This cover closes the hinge and the cord's swivel at the rear of a hair straightener. Sizes in mm; x from the cord end, heights from the joint with the fixed arm below.
- Arm below: 28 wide, end corners R13, with a step 1 inside its skin and 1.6 deep. From x 42 on, the arm's own inner cover fills this step. The cover reaches x 44 and stands 19.4 high, level with the other arm.
- Swivel axis at height 4.5: neck Ø8.6 leaves through the rear; flange Ø11 starts at x 3.2; journal Ø5.6 lies in an open saddle at x 9.5. The flange pulls rearward with 30 N.
- A tongue 15 wide leaves at the front, sweeping heights 4.4 to 14.7.
- Pivot pin 22 long at x 34, height 7.6, must not creep out.
- Screw 2.2 × 8, head Ø4.2, at x 19, into a boss 5.6 below the joint; cap Ø11 × 3.6 at x 17.5 hides it.
- Yearly number: 200,000.

A single screw and a locating lip are enough here, because the main load is only 30 N along the joint. The lip is 1.2 mm high and fits the arm's step.

The rear opening is 9 mm across, so the 11 mm flange overlaps it by about 1 mm at the top and sides. It is open toward the joint, which lets the cover drop over the neck and lets the mould form it without a side core. At the front a 16 mm wide window clears the tongue through its swing.

A thin cross rib shuts the saddle over the journal. The side walls, 2.1 mm thick, pass within 0.6 mm of the pin's ends and so keep it in.

The screw lies deep: a column with a 4.8 mm well carries its seat to 4.4 mm below the joint, on a 1.2 mm floor. Above it, an 11 mm recess 3.7 mm deep takes the cap. The cover is injection moulded in glass-filled, flame-retardant PBT.

CAD program (CadQuery, mm):

```python
"""Rear cover, drawn upside down: the joint is z = 0, and heights above it run to -z."""

from math import cos, radians, sin, tan
import cadquery as cq

DEPTH = 15
WIDTH = 28
WALL, COVER_WALL, THIN, PLAY = 1.8, 2.1, 1.2, 0.1
LIP = 1
DRAFT, SHELL_DRAFT = 1, 1.5
END_R, EDGE_R = 13, 1.2  # corners of the outline at the cord end; the cord end's creases
GAP = 4.4  # between the rims when shut
COVER_END = 44
LONG_INNER_START = 42  # the fixed arm's inner cover starts here, tucked under this one
TONGUE_W = 15
TONGUE_H = 7.5
CAP_D = 11
CAP_WELL = 3.7
COVER_CAP_X = 17.5
CLEAR = 2.5
WELL_D = 4.8
COVER_SCREW_X = 19
SCREW_SEAT = -4.4
WEB = 1
CORD_Z = 4.5
NECK_D = 8.6
FLANGE_X = 3.2
FLANGE_T = 1.1
RINGS = {"live": (4.7, 8), "neutral": (10.8, 6)}  # start and diameter
SADDLE_X = 9.5
SADDLE_T = 1.4
SADDLE_PLAY = 0.25
RING_PROUD = 0.2
JOURNAL_R = (RINGS["neutral"][1] + SADDLE_PLAY) / 2 - RING_PROUD

depth, seat, start, end = DEPTH + GAP, -SCREW_SEAT, SADDLE_X, COVER_SCREW_X - WELL_D / 2 - THIN / 2


def post(x, d, root, end):
    """A drafted boss or well on the centre line, d across at its end."""
    height = end - root
    return cq.Solid.makeCone(d / 2 + height * tan(radians(DRAFT)), d / 2, height, cq.Vector(x, 0, root))


def bore(x, d, z0, z1):
    return cq.Workplane("XY", origin=(x, 0, z0)).circle(d / 2).extrude(z1 - z0)


def rib(x, y, length, width, root, end):
    """A rib or pocket with 0.6 of the usual draft, length by width at its end."""
    grow = 2 * abs(end - root) * tan(radians(0.6 * DRAFT))
    return (
        cq.Workplane("XY", origin=(x, y, root))
        .rect(length + grow, width + grow)
        .workplane(offset=end - root)
        .rect(length, width)
        .loft(ruled=True)
    )


def plan(inset):
    """The cover's outline at its rim, before the round back trims its sides."""
    return (
        cq.Sketch()
        .push([(COVER_END / 2, 0)])
        .rect(COVER_END - 2 * inset, WIDTH + 1 - 2 * inset)
        .reset()
        .vertices("<X")
        .fillet(END_R - inset)
        .reset()
    )


def hull(inset=0):
    """The cover's solid form, inset from its skin."""
    a = radians(SHELL_DRAFT)
    radius = (WIDTH / 2 - depth * tan(a)) / (1 / cos(a) - tan(a))
    side, low = (radius - inset) * cos(a), radius - depth - (radius - inset) * sin(a)
    round_back = (
        cq.Workplane("YZ", origin=(-1, 0, 0))
        .moveTo(side, low)
        .lineTo(side - low * tan(a), 0)
        .lineTo(low * tan(a) - side, 0)
        .lineTo(-side, low)
        .threePointArc((0, inset - depth), (side, low))
        .close()
        .extrude(COVER_END + 2)
    )
    drop = depth + 1
    foot = plan(inset + drop * tan(a)).moved(cq.Location(cq.Vector(0, 0, -drop)))
    return cq.Workplane("XY").placeSketch(plan(inset), foot).loft().intersect(round_back)


def is_crease(edge):
    """The cord end's edges that run both across and down."""
    box = edge.BoundingBox()
    return min(box.ylen, box.zlen) > 0.5 and edge.Center().x < COVER_END / 2


def hollow_back():
    """A half-round back of even wall, with the seat of one screw cap."""
    room = hull(COVER_WALL).cut(post(COVER_CAP_X, CAP_D + 2 * THIN, -depth, CAP_WELL + THIN - depth))
    return hull().edges().filter(is_crease).fillet(EDGE_R).cut(room)


def cover_windows():
    """The rear cover's saddle for the rotor's neck, and its window for the tongue."""
    top = NECK_D / 2 + 4 * PLAY
    bottom = top - CORD_Z * tan(radians(SHELL_DRAFT))
    saddle = cq.Workplane("YZ", origin=(FLANGE_X, 0, 0))
    neck = saddle.center(0, -CORD_Z).circle(NECK_D / 2 + 2 * PLAY).extrude(-DEPTH)
    mouth = (
        saddle.polyline([(-bottom, -CORD_Z), (bottom, -CORD_Z), (top, 0), (-top, 0)])
        .close()
        .extrude(-DEPTH)
    )
    tongue = rib(COVER_END, 0, 4 * WALL, TONGUE_W + 1, 0, -GAP - TONGUE_H - 3.5)
    return neck.union(mouth).union(tongue)


def lip_plate(inset):
    outline = plan(inset).rect(3 * COVER_END, WIDTH - 2 * inset, mode="i").reset()
    return cq.Workplane("XY").placeSketch(outline).extrude(THIN)


# locates in the long shell's rebate
lip_start, lip_end = FLANGE_X + FLANGE_T, LONG_INNER_START - 3 * PLAY
lip = (
    lip_plate(LIP + PLAY / 2)
    .cut(lip_plate(COVER_WALL - PLAY / 4))
    .intersect(
        cq.Workplane("XY", origin=(lip_start, 0, 0))
        .box(lip_end - lip_start, WIDTH, THIN, centered=(False, True, False))
    )
)

cover = (
    hollow_back()
    .union(lip)
    .union(cq.Workplane(obj=post(COVER_SCREW_X, WELL_D + 2 * THIN, CAP_WELL - depth, seat + THIN)))
    # shuts the saddle over the rotor
    .union(rib(SADDLE_X, 0, SADDLE_T - 2 * PLAY, JOURNAL_R, THIN - depth, -CORD_Z - JOURNAL_R))
    .union(rib((start + end) / 2, 0, end - start, THIN, THIN - depth, -CORD_Z - JOURNAL_R - WEB))
    .cut(bore(COVER_CAP_X, CAP_D, -depth - 1, CAP_WELL - depth))
    .cut(post(COVER_SCREW_X, WELL_D, CAP_WELL - depth, seat))
    .cut(bore(COVER_SCREW_X, CLEAR, 0, depth))
    .cut(cover_windows())
)

result = cover
```
